- Carries a sweeper's computer and control board under the roof. A lid with end flanges closes it. 200 a year.
- Datum: tops of two frame rails z = 0, middle x = 0, front end y = 0.
- Rails: 30 mm wide at x = ±285, with M6 threads at y = 40 and 360. The lid is clamped by the same screws.
- Units on M5 screws: computer (60 W, 70 mm high) at x = -235 and -21, y = 105; network switch and receiver at x = -235 and -121, y = 260 and 350.
- Board centred at (128, 120), on eight M3 posts at ±39 and ±94 in x, ±69 in y.
- Cables need 110 mm above the floor, and three sealed entries for 64 mm holes.
- Water fittings below reach up to z = -169.
- The lid's foam seals press on the open ends, 400 mm apart.
- Splashes from below, vibration.

The rails are higher than the electronics need to be, so the box hangs between them. One sheet with four bends makes floor, walls and both mounting flanges, with no seam where water could enter.

I use 3 mm aluminium 5052. It bends without cracking at a 4 mm inner radius, needs no paint, and spreads the computer's 60 W over the floor.

The trough is 524 mm wide outside, which leaves 8 mm to each rail. Its floor lies 132 mm below the rail tops: enough for the cables' 110 mm, and 34 mm clear of the water fittings. The flanges reach to x = ±300, the rails' outer faces, with 6.6 mm holes for the M6 screws.

The three 64 mm entries stand in a row at y = 340, at x = -50, 60 and 170, beside the receiver and behind the board. The board's posts are pressed into 4.2 mm holes. The ends stay open, as plain square edges for the seals.

CAD program (FreeCAD, mm):

```python
"""Electronics tray, drawn in its place in the sweeper: the rail tops lie at z = 1120 and the front end at y = -330."""

import FreeCAD as App
import Part
from FreeCAD import Vector

SIDES = (1, -1)


def folded(line, t, r):
    """The section of a sheet, t thick, whose middle follows the line, with bends of inner radius r."""
    points = [Vector(*point) for point in line]
    normals = [Vector(0, 0, 1).cross(b - a).normalize() for a, b in zip(points, points[1:])]
    chains, starts, ends = [], [], []
    for s in SIDES:
        start = points[0] + normals[0] * (s * t / 2)
        end = points[-1] + normals[-1] * (s * t / 2)
        starts.append(start)
        ends.append(end)
        chain = []
        for p, m, n in zip(points[1:-1], normals, normals[1:]):
            bend = 1 if m.cross(n).z > 0 else -1
            centre = p + (m + n) * (bend * (r + t / 2) / (1 + m.dot(n)))
            radius = r if s == bend else r + t
            a, b, c = [centre - v * (bend * radius) for v in (m, (m + n).normalize(), n)]
            chain += [Part.LineSegment(start, a).toShape(), Part.Arc(a, b, c).toShape()]
            start = c
        chain.append(Part.LineSegment(start, end).toShape())
        chains.append(chain)
    left, right = chains
    edges = left + [Part.LineSegment(*ends).toShape()] + right[::-1] + [Part.LineSegment(*starts).toShape()]
    return Part.Face(Part.Wire(edges))


def drill(part, d, places):
    """The part with holes through a wall at each place."""
    return part.cut([Part.makeCylinder(d / 2, 16, Vector(x, y, z - 8)) for x, y, z in places])


TUBE = 40
RAIL_X = 280
WALL_X = RAIL_X + TUBE // 2
POST_X = 285
TOP_Z = 1120
TRAY_SCREWS = (-290, 30)
COMPUTER, SWITCH, RECEIVER = (200, 170, 70), (100, 80, 28), (100, 80, 32)
COMPUTER_AT, SWITCH_AT, RECEIVER_AT, BOARD_AT = (-128, -225), (-178, -70), (-178, 20), (128, -210)
BOX_Z, BOX_Y, BOX_HALF, BOX_T, GROMMETS = 988, (-330, 70), 262, 3, [(x, 10) for x in (-50, 60, 170)]
BOARD_HOLES = [(x, s * 69) for x in (-94, -39, 39, 94) for s in SIDES]


def ears(size, at):
    return [(at[0] + s * (size[0] / 2 + 7), at[1]) for s in SIDES]


BOX_EARS = [hole for each in ((COMPUTER, COMPUTER_AT), (SWITCH, SWITCH_AT), (RECEIVER, RECEIVER_AT)) for hole in ears(*each)]
BOARD_POSTS = [(BOARD_AT[0] + x, BOARD_AT[1] + y) for x, y in BOARD_HOLES]

x, low, top = BOX_HALF - BOX_T / 2, BOX_Z - BOX_T / 2, TOP_Z + BOX_T / 2
section = folded([(-WALL_X, top), (-x, top), (-x, low), (x, low), (x, top), (WALL_X, top)], BOX_T, 4)
section.Placement = App.Placement(Vector(0, BOX_Y[1], 0), App.Rotation(Vector(1, 0, 0), 90))
tray = section.extrude(Vector(0, BOX_Y[0] - BOX_Y[1], 0))
tray = drill(tray, 6.6, [(s * POST_X, y, top) for s in SIDES for y in TRAY_SCREWS])
tray = drill(tray, 5.5, [(x, y, low) for x, y in BOX_EARS])
tray = drill(tray, 4.2, [(x, y, low) for x, y in BOARD_POSTS])
tray = drill(tray, 64, [(x, y, low) for x, y in GROMMETS])

result = tray
Part.show(result)
```
